Two rollers steady a drive unit inside a hollow ball. This part holds them against the bore. The datum is midway between the roller axes: X forward, Y left, Z up.

- Rollers: 4 mm across, 2.6 mm wide, axes along Y at X ±8.5, on 1.0 mm pins 6 mm long. Each pin goes in from −Y and has a head 1.8 mm across and 0.4 mm high, with a 1.1 mm knurl under it that grips the cheek.
- Hinge: along X at Y 5, Z 0, on two 1.0 mm pins fixed in lugs. The lugs' inner faces are at X ±5.25, and the pins reach in to ±3.2.
- Spring: 3.5 mm across, standing on the floor at X 0, Y 0. It gives 0.75 N at 4.1 mm length.
- Bay: floor at Z −2.8, walls at Y −3.8 and 8.4. The ball's bore has a 19.5 mm radius about Z −15.3.
- The rollers must be free to sink 0.6 mm in a fall. With the ball open, they may rise 1 mm at most.
- The roller sides must run free.
- Annual need: 200,000.

Hinge, stops, spring seat and four pin holes fit in one acetal moulding, which also gives the hinge a slippery bore.

Two 1 mm cheeks hold the roller pins in 1.02 mm holes. Bosses 0.6 mm high inside the cheeks leave 0.1 mm on each side of a roller and keep the rest of its sides clear. A 1.1 mm web joins the cheeks to two knuckles, bored 1.05 mm for the hinge pins. They stand 10.4 mm apart over their outer faces, so the carrier swings but does not rock fore and aft.

The spring needs 4.1 mm, yet the floor is only 2.8 mm below the pins. A cup therefore rises through the web and seats the spring 1.3 mm above them.

Two stops meet the floor. A foot under the far cheek acts after 8°, when the rollers have sunk 5 × sin 8° = 0.7 mm. A heel behind the hinge acts after 6° the other way, a rise of 0.5 mm.

CAD program (build123d, mm):

```python
"""Roller carrier. Its origin lies midway between the roller pins."""

import math
from build123d import *

BORE_R = 19.5
WALL = 1.1
DRAFT = 0.75
LEAD_IN = 0.3
PIN_D = 1
SLIP = 0.02
SIDE = Plane(origin=(0, 0, 0), x_dir=(1, 0, 0), z_dir=(0, 1, 0))
ROLLER_X = 8.5
ROLLER_R = 2
ROLLER_Z = math.sqrt((BORE_R - ROLLER_R) ** 2 - ROLLER_X**2)
THRUST_D, THRUST_H = 1.8, 0.6  # bosses inside the cheeks keep the roller's sides, and the vestige of its gate, clear of them
BAY_Z = 12.5
CHEEK_IN, CHEEK_OUT, EYE_R = 2, 3, 1.35
PIVOT_Y, PIVOT_PLAY = 5, 0.05
KNUCKLE_IN = 3.2
KNUCKLE_OUT = 5.2
ROLLER_PIN_L = 2 * CHEEK_OUT
CARRIER_DIP, CARRIER_RISE = 8, 6  # degrees to its foot, which it reaches only after the rollers have sunk the 0.6 mm of a fall, and to its heel with the ball open
FOOT_L, HEEL_Y = 3, 7.7
CUP_D = 4
CUP_DEPTH = 1.3


def led_hole(d, depth, lead_in=LEAD_IN):
    """A bore down from the origin, with a lead-in at its mouth."""
    with BuildPart() as bore:
        with BuildSketch(Plane.XZ):
            Polygon((0, 0), (0, -depth), (d / 2, -depth), (d / 2, -lead_in), (d / 2 + lead_in / 2, 0), align=None)
        revolve(axis=Axis.Z)
    return bore.part


def on_side(at, y):
    return SIDE.offset(y).location * Pos(at)


def on_pivot(way, x):
    """On the carrier's hinge line, facing out to the front (1) or the rear (-1)."""
    return Pos(way * x, PIVOT_Y) * Rot(0, way * 90, 0)


HALF_TURN = Rot(0, 0, 180)
SIDES = [Location(), HALF_TURN]
UP = (Align.CENTER, Align.CENTER, Align.MIN)


def stop_drop(y, degrees):
    """How far below the pins a stop at y reaches, if it meets the bay's floor after so much swing."""
    swing = math.radians(degrees)
    return (ROLLER_Z - BAY_Z - abs(y - PIVOT_Y) * math.sin(swing)) / math.cos(swing)


with BuildPart() as carrier:
    # cheeks, and the web to the two knuckles
    with BuildSketch(Plane.XZ.offset(CHEEK_IN), Plane.XZ.offset(-CHEEK_OUT)):
        SlotCenterToCenter(2 * ROLLER_X, 2 * EYE_R)
    extrude(amount=CHEEK_OUT - CHEEK_IN)
    with Locations(*(side * on_side(Vector(x, 0), -CHEEK_IN) for side in SIDES for x in (-ROLLER_X, ROLLER_X))):
        Cone(THRUST_D / 2 + LEAD_IN / 2, THRUST_D / 2, THRUST_H, align=UP)
    with BuildSketch():
        with Locations((0, -CHEEK_IN)):
            Rectangle(2 * KNUCKLE_OUT, CHEEK_IN + PIVOT_Y, align=(Align.CENTER, Align.MIN))
            Rectangle(FOOT_L, CHEEK_IN + HEEL_Y, align=(Align.CENTER, Align.MIN))
    extrude(amount=WALL / 2, both=True)
    with Locations(*(on_pivot(way, KNUCKLE_IN) for way in (1, -1))):
        Cylinder(EYE_R, KNUCKLE_OUT - KNUCKLE_IN, align=UP)
    # foot and heel
    for edge, thick, drop in ((-CHEEK_OUT, CHEEK_OUT - CHEEK_IN, stop_drop(-CHEEK_OUT, CARRIER_DIP)), (HEEL_Y - WALL, WALL, stop_drop(HEEL_Y, CARRIER_RISE))):
        with Locations((0, edge)):
            Box(FOOT_L, thick, drop, align=(Align.CENTER, Align.MIN, Align.MAX))
    # cup of the spring
    with BuildSketch():
        Circle(CUP_D / 2 + 0.9)
    extrude(amount=CUP_DEPTH + WALL, taper=DRAFT)
    with BuildSketch(Plane.XY.offset(-WALL / 2)):
        Circle(CUP_D / 2 - SLIP)
    extrude(amount=CUP_DEPTH + WALL / 2, taper=DRAFT, mode=Mode.SUBTRACT)
    add([HALF_TURN * on_side(Vector(x, 0), CHEEK_OUT) * led_hole(PIN_D + SLIP, ROLLER_PIN_L) for x in (-ROLLER_X, ROLLER_X)], mode=Mode.SUBTRACT)
    add([on_pivot(way, KNUCKLE_OUT) * led_hole(PIN_D + PIVOT_PLAY, KNUCKLE_OUT - KNUCKLE_IN + LEAD_IN) for way in (1, -1)], mode=Mode.SUBTRACT)

result = carrier.part
```
